This plate lies behind the palm and carries a finger outrigger below it. Measure x from the wrist toward the fingers, and depth from the face that carries the hand's foam pad.

- Hand: 84 mm wide.
- Wrist bridge: 11 × 6 mm bar, ending at x = 69, near face 8 mm deep, M4 threads at x = 44 and 63. Screws go in from the pad side.
- Palm strap: 25 mm webbing centred at x = 90, held captive, pulling 100 N.
- Outrigger post: pivots on an M4 screw along x, 34 mm deep. Its 24 face teeth (21.4 mm outside, 10 inside, 2.2 high) meet ours at x = 99, from the wrist side. The screw's head and 9 mm washer are on the finger side.
- Lean: 70 N toward the hand, up to 140 mm ahead of the teeth.

Worn indoors against sweat. Yearly need: 100.

Everything hangs on the lug that reaches down to the pivot. The plate prints solid in PLA on its pad face with the lug upward, so bending pulls the lug's root across the layers, where PLA bears about 25 MPa.

The lug therefore widens to 40 mm at the plate. Beside the 2.5 mm cove that lets the strap past, it is about 38 × 10.7 mm. A 70 N lean acts 129 mm ahead of that section: 9,000 N mm / 730 mm³ = 12 MPa.

The weakest section lies lower, level with the pivot screw. There the lug is 23.3 mm wide, less the 4.5 mm hole and the head's seat, 9.3 mm wide. At 11 mm thick, with a seat 3.8 mm deep, it would keep about 350 mm³. The lean would act 134 mm ahead of it: 9,400 N mm / 350 mm³ = 27 MPa, more than the 25 MPa that PLA bears. The lug is therefore 14 mm thick there, with the extra 3 mm toward the fingers, and the seat is 6.8 mm deep, so that the same screw fits. That leaves 570 mm³, with the lean 133 mm ahead: 9,300 N mm / 570 mm³ = 16 MPa.

The plate is 92 × 70 × 10 mm, narrowed to 38 at the wrist. Pockets leave a 1.4 mm deck and a 1.8 mm rim. Two ribs are 8 mm thick from x = 62 to 72, where the bridge ends and its load enters.

The bridge sits in a channel 2 mm deep. Its screws sink 6 mm below the pad face and clamp a solid 2 mm floor. Leaning slots of 27 × 3 mm hold the strap.

The model, in build123d:

```python
"""Hand plate.

x is the brief's, y = 0 is the plate's middle, and z points toward the hand. The pad face lies at z = 106, so the brief's depth is 106 - z.
"""

from functools import cache
from math import asin, atan2, cos, hypot, radians, sin, tan
from build123d import *

CLEAR = 4.5
WASHER_D = 9
WIDE_WASHER_D = 12
LEAD_IN, PLAY, SNUG = 0.5, 0.3, 0.15
TEETH, TOOTH_H, TOOTH_IN, TOOTH_ROOT, CREST = 24, 2.2, 5, 1, 0.3
TOOTH_STEP = 360 / TEETH
WEB_W = 25
WEB_SLOT = (27, 3)
PLATE_X, PLATE_W, PLATE_Z, PLATE_T, PLATE_CORNER, PLATE_EDGE = (26, 118), 70, 96, 10, 9, 2
PLATE_HEEL_W, PLATE_SHOULDER = 38, 47
PLATE_SCREWS, PLATE_SINK, PLATE_BOSS, CHANNEL_H = (44, 63), 6, 17, 2
PLATE_DECK, PLATE_RIM, SLOT_BLOCK_Y, SLOT_HOLLOW = 1.4, 1.8, 19.5, (5.5, 8)
PLATE_RIB = ((26, 2), (44, 2.4), (62, 8), (72, 8), (78, 6), (103, 4))  # x and thickness: most where the bridge ends
PLATE_VENT, PLATE_VENT_SIZE = (58, 22), (26, 16)
PALM_STRAP_X, SLOT_Y, SLOT_LEAN = 90, 26, 31
STRAP_EDGE = PALM_STRAP_X + WEB_W / 2
BRIDGE_CORNER = 3
BRIDGE_NOSE = 69
BRIDGE_W = 11
POST_X = 99
POST_Z = 72
POST_R = 11
LUG_T, LUG_ROOT_W, LUG_SEAT = 15, 40, 6.8  # thick for the section at the screw; the seat's depth suits the screw's length
LUG_COVE = 2.5  # radius of the palm strap's way past the lug
UP = (Align.CENTER, Align.CENTER, Align.MIN)


def runs(wheels):
    """The straight runs of a band round wheels (u, v, r), r > 0 where it turns left: start, end, heading."""
    out = []
    for (u0, v0, r0), (u1, v1, r1) in zip(wheels, wheels[1:]):
        heading = atan2(v1 - v0, u1 - u0) - asin((r1 - r0) / hypot(u1 - u0, v1 - v0))
        s, c = sin(heading), cos(heading)
        out.append(((u0 + r0 * s, v0 - r0 * c), (u1 + r1 * s, v1 - r1 * c), heading))
    return out


@cache
def rosette(radius):
    """A ring of face teeth, pitch plane at z = 0, one tooth on x. Their flanks meet on the axis, so two rings mesh all over."""
    rise = TOOTH_H / 2 / radius
    flank = tan(radians(TOOTH_STEP / 2)) / (rise * (1 + 1 / cos(radians(TOOTH_STEP / 2))))
    reach, deep = radius + 1, TOOTH_H + 0.6
    with BuildPart() as tooth:
        with BuildSketch(Plane.YZ.offset(reach)):
            top = reach * rise
            Polygon((-flank * deep, top - deep), (flank * deep, top - deep), (flank * CREST, top - CREST), (-flank * CREST, top - CREST), align=None)
        extrude(amount=reach - TOOTH_IN + 1, dir=(-1, 0, -rise))
    with BuildPart() as ring:
        with PolarLocations(0, TEETH):
            add(tooth.part)
        with Locations((0, 0, -TOOTH_ROOT - CREST)):
            Cylinder(radius, 2 * TOOTH_H, align=UP, mode=Mode.INTERSECT)
        Cylinder(TOOTH_IN, 2 * TOOTH_H, mode=Mode.SUBTRACT)
    return ring.part


def lug():
    """The lug of the post joint. It grows wider toward the plate, and the palm strap passes its root in a round cove."""
    back, face, root = POST_X + TOOTH_ROOT, POST_X + LUG_T, PLATE_X[1] - PLATE_EDGE
    with BuildPart() as body:
        with BuildSketch(Plane.YZ.offset(back)):
            (side, _, _), = runs([(0, POST_Z, POST_R), (LUG_ROOT_W / 2, PLATE_Z, 0)])
            Polygon(side, (LUG_ROOT_W / 2, PLATE_Z), (-LUG_ROOT_W / 2, PLATE_Z), (-side[0], side[1]), align=None)
            with Locations((0, POST_Z)):
                Circle(POST_R)
        extrude(amount=root - back)
        with BuildSketch(Plane.XZ):
            with BuildLine():
                (neck, cove, _), = runs([(back, POST_Z + POST_R, 0), (STRAP_EDGE, PLATE_Z - LUG_COVE, LUG_COVE)])
                Polyline((STRAP_EDGE, PLATE_Z), (root, PLATE_Z), (face, POST_Z + WASHER_D / 2 + LEAD_IN), (face, POST_Z - LUG_T), (back, POST_Z - LUG_T), neck, cove)
                RadiusArc(cove, (STRAP_EDGE, PLATE_Z), -LUG_COVE)
            make_face()
        extrude(amount=LUG_ROOT_W, both=True, mode=Mode.INTERSECT)
    return body.part


rear, front = PLATE_X
top = PLATE_Z + PLATE_T
with BuildPart() as plate:
    with BuildSketch(Plane.XY.offset(PLATE_Z)) as plan:
        Polygon((rear, -PLATE_HEEL_W / 2), (PLATE_SHOULDER, -PLATE_W / 2), (front, -PLATE_W / 2), (front, PLATE_W / 2),
                (PLATE_SHOULDER, PLATE_W / 2), (rear, PLATE_HEEL_W / 2), align=None)
        fillet(plan.vertices(), PLATE_CORNER)
    extrude(amount=PLATE_T)
    fillet(plate.edges().group_by(Axis.Z)[0], PLATE_EDGE)
    # pockets leave the rim, two ribs, the screws' bosses, and blocks at the strap slots and the lug
    with BuildSketch(Plane.XY.offset(PLATE_Z)):
        add(plan.sketch_local)
        offset(amount=-PLATE_RIM)
        for side in (1, -1):
            rib = [(x, side * (BRIDGE_W / 2 + SNUG + thick)) for x, thick in ((PLATE_RIB[-1][0], 0), *PLATE_RIB[::-1], (rear, 0))]
            Polygon(*rib[::side], align=None, mode=Mode.SUBTRACT)
        with Locations(*[(x, 0) for x in PLATE_SCREWS]):
            Circle(PLATE_BOSS / 2, mode=Mode.SUBTRACT)
        with Locations((PALM_STRAP_X, -PLATE_W / 2), (PALM_STRAP_X, PLATE_W / 2)):
            Rectangle(WEB_SLOT[0] + 2 * PLATE_RIM, PLATE_W - 2 * SLOT_BLOCK_Y, mode=Mode.SUBTRACT)
        with Locations((STRAP_EDGE, 0)):
            Rectangle(front - STRAP_EDGE, 2 * SLOT_BLOCK_Y + PLATE_RIM, align=(Align.MIN, Align.CENTER), mode=Mode.SUBTRACT)
    extrude(amount=PLATE_T - PLATE_DECK, mode=Mode.SUBTRACT)
    with BuildSketch(Plane.XY.offset(top)):
        with Locations(*[(PLATE_VENT[0], side * PLATE_VENT[1]) for side in (1, -1)]):
            RectangleRounded(*PLATE_VENT_SIZE, PLATE_CORNER - PLATE_RIM)
    extrude(amount=-PLATE_DECK, mode=Mode.SUBTRACT)
    add(lug())
    with Locations(Plane((POST_X, 0, POST_Z), (0, 0, 1), (-1, 0, 0))):
        add(rosette(POST_R - 0.3))
    with Locations(Plane((POST_X + LUG_T, 0, POST_Z), z_dir=(1, 0, 0))):
        CounterBoreHole(CLEAR / 2, WASHER_D / 2 + SNUG, LUG_SEAT, LUG_T + 1)
    # slots for 25 mm webbing
    with Locations(*[Pos(PALM_STRAP_X, side * SLOT_Y, PLATE_Z + PLATE_T / 2) * Rot(-side * SLOT_LEAN, 0, 0) for side in (1, -1)]):
        Box(*WEB_SLOT, 2 * PLATE_T, mode=Mode.SUBTRACT)
    with Locations(*[(PALM_STRAP_X, side * (SLOT_Y - 2), PLATE_Z) for side in (1, -1)]):
        Box(*WEB_SLOT, WEB_SLOT[1], mode=Mode.SUBTRACT)
    # the blocks are hollow between slot and rim
    with BuildSketch(Plane.YZ.offset(PALM_STRAP_X)):
        rim = PLATE_W / 2 - PLATE_RIM
        Polygon((rim - SLOT_HOLLOW[0], PLATE_Z), (rim, PLATE_Z), (rim, PLATE_Z + SLOT_HOLLOW[1]), align=None)
        mirror(about=Plane.YZ)
    extrude(amount=WEB_SLOT[0] / 2, both=True, mode=Mode.SUBTRACT)
    # channel of the wrist bridge
    with BuildSketch(Plane.XY.offset(PLATE_Z)):
        RectangleRounded(2 * (BRIDGE_NOSE + PLAY), BRIDGE_W + 2 * SNUG, BRIDGE_CORNER)
    extrude(amount=CHANNEL_H, mode=Mode.SUBTRACT)
    # each screw's washer bears on a floor that prints solid
    with Locations(*[(x, 0, top) for x in PLATE_SCREWS]):
        CounterBoreHole(CLEAR / 2, WIDE_WASHER_D / 2 + PLAY, PLATE_SINK)

result = plate.part
```
